Eight motor-driven spindles twist paper tips, and one moving beam lifts them all. Positions are from the lift screw's axis.

- Two guide bushes, 28 mm outside, at 290 mm left and right. Their flanges bolt on top with M4 at ±13.4 mm both ways.
- A ball nut, 28 mm outside, at the centre, bolted from above with M5 at ±13.4 mm.
- Eight spindles in a row 65 mm in front, 60 mm apart, symmetrical about the screw.
- Each runs in two 6801 bearings (21 mm outside, 5 mm wide) under a 5 mm spacer. The motor's pilot, 22 mm across and 2 mm deep, holds this stack down.
- The motors stand on top, fixed from below by M3 at ±15.5 mm.
- Each head weighs about 0.65 kg; the lift moves at 500 mm/s.
- Room between the bridge's legs: 976 mm. 25 a year.

Everything here hangs on hole positions, so the beam is one flat bar with all bores and seats cut in a single set-up. 6061-T6 keeps it to about 3.8 kg, where steel would be nearly three times that on a fast lift.

The bar is 630 mm long, leaving 11 mm outside each bush bore. It is 120 mm deep, reaching 30 mm past the spindles to back the motors fully.

The bearing stack sets the seat: 5 + 5 + 5 mm plus the 2 mm pilot makes 17 mm. In a 20 mm bar that leaves a 3 mm floor, bored to 18 mm, so a 1.5 mm shoulder carries each stack by its outer rings. A 22.1 mm recess centres the motor over its spindle. Clearance holes for the M3 screws run right through, since the motors are bolted from below.

The part in CadQuery (millimetres):

```python
"""Twist beam."""

import cadquery as cq

LANES, LANE_PITCH = 8, 60
LANE_X = [(k - (LANES - 1) / 2) * LANE_PITCH for k in range(LANES)]
TWIST_OFFSET = 65
BEAM_T = 20
BEAM_W = 50
BEAM_L = 630
POST_X = (-290, 290)
NUT_HOLES = [(x, y) for x in (-13.4, 13.4) for y in (-13.4, 13.4)]  # SFU1610 and LMK16UU flanges, PCD 38
TWIST_MOTOR_HOLES = [(x, y) for x in (-15.5, 15.5) for y in (-15.5, 15.5)]  # NEMA 17

BUSH_D = 28


def beam(front=BEAM_W / 2):
    return (
        cq.Workplane("XY", origin=(-BEAM_L / 2, -front, 0))
        .box(BEAM_L, front + BEAM_W / 2, BEAM_T, centered=False)
        .faces(">Z")
        .workplane(origin=(0, 0, BEAM_T))
        .pushPoints([(x, 0) for x in POST_X])
        .hole(BUSH_D)
        .pushPoints([(x + u, v) for x in POST_X for u, v in NUT_HOLES])
        .hole(4, 13)
        .pushPoints([(0, 0)])
        .hole(28)
        .pushPoints(NUT_HOLES)
        .hole(5)
    )


SPINDLE_SEAT = 3
SPACER_BORE = 18


def make_twist_beam():
    spindles = [(x, -TWIST_OFFSET) for x in LANE_X]
    return (
        beam(TWIST_OFFSET + 30)
        .pushPoints(spindles)
        .hole(22.1, 2.5)
        .pushPoints(spindles)
        .hole(21, BEAM_T - SPINDLE_SEAT)  # 6801 bearings
        .pushPoints(spindles)
        .hole(SPACER_BORE)
        .pushPoints([(x + u, v - TWIST_OFFSET) for x in LANE_X for u, v in TWIST_MOTOR_HOLES])
        .hole(3.4)
    )


result = make_twist_beam()
```
